A pull toy for toddlers rolls at the back on a pair of these, 800 a year, on bare floors and rugs. Each is fixed to the end of a 6 mm wooden axle that turns 16 mm above the floor. The toy's body reaches 17.5 mm from its centre line, and nothing may stand out beyond 42 mm. If a child leans on the toy, one wheel can carry 150 N, and a 90 N sideways pull must not take it off.

The axle's height sets the diameter at 32 mm. Oak wears well under a bare tread and needs only oil, with no paint to rub off on the floor.

The wheel is 19 mm thick, mainly to give the glue a long seat on a thin axle: 90 / (π × 6 × 19) = 0.25 MPa. With 1 mm left beside the body, its outer face comes 37.5 mm from the centre line. The 6.1 mm bore leaves a thin film of room for glue.

The disc is routed from board, with the grain across its face. Both rims are rounded 3 mm with a stock cutter, which spares fingers and skirting boards and leaves a flat tread 13 mm wide.

The model, in OpenSCAD:

```openscad
// Rear wheel.

$fn = 96;

GLUE = 0.1;  // room on the diameter of a glued dowel
REAR_WHEEL_D = 32;
WHEEL_T = 19;
WHEEL_ROUND = 3;
REAR_AXLE_D = 6;

eps = 0.01;

// Right half of the wheel's section, with its outer corners rounded
module wheel_profile() {
    intersection() {
        offset(r = WHEEL_ROUND)
            offset(delta = -WHEEL_ROUND)
                square([REAR_WHEEL_D, WHEEL_T], center = true);
        translate([0, -WHEEL_T / 2 - eps])
            square([REAR_WHEEL_D / 2 + eps, WHEEL_T + 2 * eps]);
    }
}

difference() {
    rotate_extrude()
        wheel_profile();
    cylinder(d = REAR_AXLE_D + GLUE, h = WHEEL_T + 2 * eps, center = true);
}
```
